- Ends a coaxial welding cable, at both its torch and feeder ends: current, gas and a Ø4.2 liner all pass.
- The cable, from inside out: a gas tube of 8 mm bore, 60 mm² of copper strands between Ø11 and Ø16, and a rubber sheath of Ø22.
- A soft copper ferrule, 16 × 19 mm and 19 mm long, is crimped over the strands.
- Each end screws into an M12 × 1 socket, tapped 15.5 mm deep, whose mouth is recessed Ø13 × 2. The socket's face is the datum and takes the current.
- Gas: 25 L/min at 0.5 bar, with no leak.
- The cable is twisted ±210° in use, with up to 3.2 N m.
- The liner, its cut end ground to a chamfer, is pushed through from one end and must not catch.
- 3,000 a year.

I stack the layers along one turned brass piece. A Ø20 flange, 5 mm thick, seats on the socket's face and passes the current. Two flats, 17 mm across, take a thin spanner, so it can be locked at 20 N m, six times the cable's twist. The spanner must be less than 5 mm thick, as it goes between the socket's face and the ferrule, which stands 1 mm proud of the flats. In front, the M12 × 1 end is 14 mm long. Its 2 mm undercut, Ø10.6, also holds an O-ring, which the socket's recess squeezes.

Behind the flange, a Ø16 step centres the ferrule. Then comes a Ø11 length, exactly the strands' inside, so the crimp presses them on solid brass. The tail carries two barbs of Ø8.8 for the 8 mm gas tube. The ferrule reaches over the first one and squeezes the tube there too.

The 6 mm bore leaves 14 mm² round the liner, or 29 m/s at full flow. A 7.4 mm funnel at the tail and a chamfer at the thread's end lead the liner in. The funnel's rim stands 0.3 mm inside the wall of the 8 mm tube, so the liner's own chamfer must be at least 0.5 mm to ride over it.

The part in CadQuery (millimetres):

```python
"""Cable terminal."""

import cadquery as cq

M12F = (12, 1)
GAS_BORE = 6
TERMINAL_THREAD_L, TERMINAL_D, TERMINAL_FLANGE_L, TERMINAL_FLATS, CRIMP_L = 14, 20, 5, 17, 14
BARB_D, BARB_PITCH, BARB_ROOT, BARB_L, BARB_FUNNEL = 8.8, 6, 2, 14, 7.4
GLAND_L = 2
FERRULE_SEAT = 3
STRANDS_D, GAS_TUBE_D, GAS_TUBE_BORE = 16, 11, 8


def groove(x, width, rim_d, floor_d):
    """The four corners of a square groove."""
    return (x, rim_d), (x, floor_d), (x + width, floor_d), (x + width, rim_d)


def relief_d(thread):
    """The undercut behind an outside thread."""
    return thread[0] - 1.4 * thread[1]


# About the face that seats, the cable toward +X
crimp = TERMINAL_FLANGE_L + CRIMP_L
seat = TERMINAL_FLANGE_L + FERRULE_SEAT
barbs = [corner for x in (crimp, crimp + BARB_PITCH) for corner in (*groove(x, BARB_ROOT, BARB_D, GAS_TUBE_BORE)[1:], (x + BARB_ROOT + 0.4, BARB_D))]

# Half section as (x, diameter), chamfers included
corners = [
    (-TERMINAL_THREAD_L + 0.8, GAS_BORE), (-TERMINAL_THREAD_L, GAS_BORE + 2 * 0.8),
    (-TERMINAL_THREAD_L, M12F[0] - 2 * 0.7), (-TERMINAL_THREAD_L + 0.7, M12F[0]),
    *groove(-GLAND_L, GLAND_L, M12F[0], relief_d(M12F))[:3],
    (0, TERMINAL_D - 2 * 0.3), (0.3, TERMINAL_D),
    (TERMINAL_FLANGE_L - 0.3, TERMINAL_D), (TERMINAL_FLANGE_L, TERMINAL_D - 2 * 0.3),
    (TERMINAL_FLANGE_L, STRANDS_D), (seat - 0.3, STRANDS_D), (seat, STRANDS_D - 2 * 0.3),
    (seat, GAS_TUBE_D), (crimp - 0.5, GAS_TUBE_D), (crimp, GAS_TUBE_D - 2 * 0.5),
    *barbs, (crimp + BARB_L, GAS_TUBE_BORE - 0.1),
    (crimp + BARB_L, BARB_FUNNEL), (crimp + BARB_L - (BARB_FUNNEL - GAS_BORE) / 2, GAS_BORE),
]
terminal = (
    cq.Workplane("XY")
    .polyline([(x, d / 2) for x, d in corners])
    .close()
    .revolve(360, (0, 0, 0), (1, 0, 0))
)
for side in (1, -1):
    terminal = terminal.cut(
        cq.Workplane("XY")
        .box(TERMINAL_FLANGE_L, TERMINAL_D, 2)
        .translate((TERMINAL_FLANGE_L / 2, 0, side * (TERMINAL_FLATS / 2 + 1)))
    )

result = terminal
```
